To keep a robot's tool from rattling as it turns, this plate presses two plastic pads onto the outer tubes of a sliding shaft. It is bolted to the middle one of three 15 mm square tubes, whose flat faces lie in one plane, the datum, at a pitch of 19; its M5 bolts are 11 mm apart along the tube. Each pad is 19 wide and 22 long, lies 2 mm thick on its tube and has an 8 mm peg, 3.5 long, with an 8 x 2.5 O-ring round it that gives about 25 N when squeezed by 0.45. Tubes and pads scatter by up to 0.21 mm together, and at the shaft's peak of 8.8 Nm a pad must bear on metal with 230 N.

The pads have to be soft at first and solid later, so each gets two depths in one 6 mm plate of 6061, milled from flat bar, 57 x 22.

A recess 19.1 wide and 2.25 deep lets the 2 mm pad move by 0.25, enough for the 0.21 of scatter. Beyond that the pad lies on the recess floor and carries the full load on metal. Under it a round pocket of 14.5 mm, with its floor 4.05 above the tubes, holds the O-ring squeezed by 0.45. The ring is 13 mm across, so it has room to bulge.

Two pads at 25 N and 19 mm from the axis keep the shaft free of play up to 0.95 Nm. The extra travel is then 0.25 over 38 mm, or 0.4 degrees.

An 8 mm hole through each pocket locates the peg, which ends 0.5 below the outer face. Two clearance holes take the M5 bolts.

CAD program (CadQuery, mm):

```python
"""Sprung clamp."""

import cadquery as cq

CLEARANCE = {3: 3.4, 4: 4.5, 5: 5.5, 6: 6.6, 8: 9}
SLIDE_TUBE = 15
SLIDE_PITCH = 19
LINER_W = 19
SLIDER_SIZE = (57, 22, 6)
SLIDER_BOLT_Y = 5.5
PAD_PEG_D = 8
PAD_TRAVEL = 0.25
PAD_CORD = 2.5
PAD_SQUEEZE = 0.45
PAD_POCKET_D = 14.5
LINER_FLOAT = 0.1
SIDES = (-1, 1)

PAD_T = (LINER_W - SLIDE_TUBE) / 2
RECESS_W = LINER_W + LINER_FLOAT
SPRUNG_RECESS, PAD_POCKET_FLOOR = PAD_T + PAD_TRAVEL, PAD_T + PAD_CORD - PAD_SQUEEZE
PAD_PEGS, SLIDER_BOLTS = [(side * SLIDE_PITCH, 0) for side in SIDES], [(0, side * SLIDER_BOLT_Y) for side in SIDES]


def pad_clamp(recess):
    """Plate on the middle tube, with a recess of this depth for a pad over each outer tube."""
    return (
        cq.Workplane("XY")
        .box(*SLIDER_SIZE, centered=(True, True, False))
        .pushPoints(PAD_PEGS)
        .rect(RECESS_W, SLIDER_SIZE[1])
        .cutBlind(recess)
        .pushPoints(PAD_PEGS)
        .circle(PAD_PEG_D / 2)
        .cutBlind(SLIDER_SIZE[2])
        .pushPoints(SLIDER_BOLTS)
        .circle(CLEARANCE[5] / 2)
        .cutBlind(SLIDER_SIZE[2])
    )


blank = pad_clamp(SPRUNG_RECESS)
plate = blank.pushPoints(PAD_PEGS).circle(PAD_POCKET_D / 2).cutBlind(PAD_POCKET_FLOOR)

result = plate
```
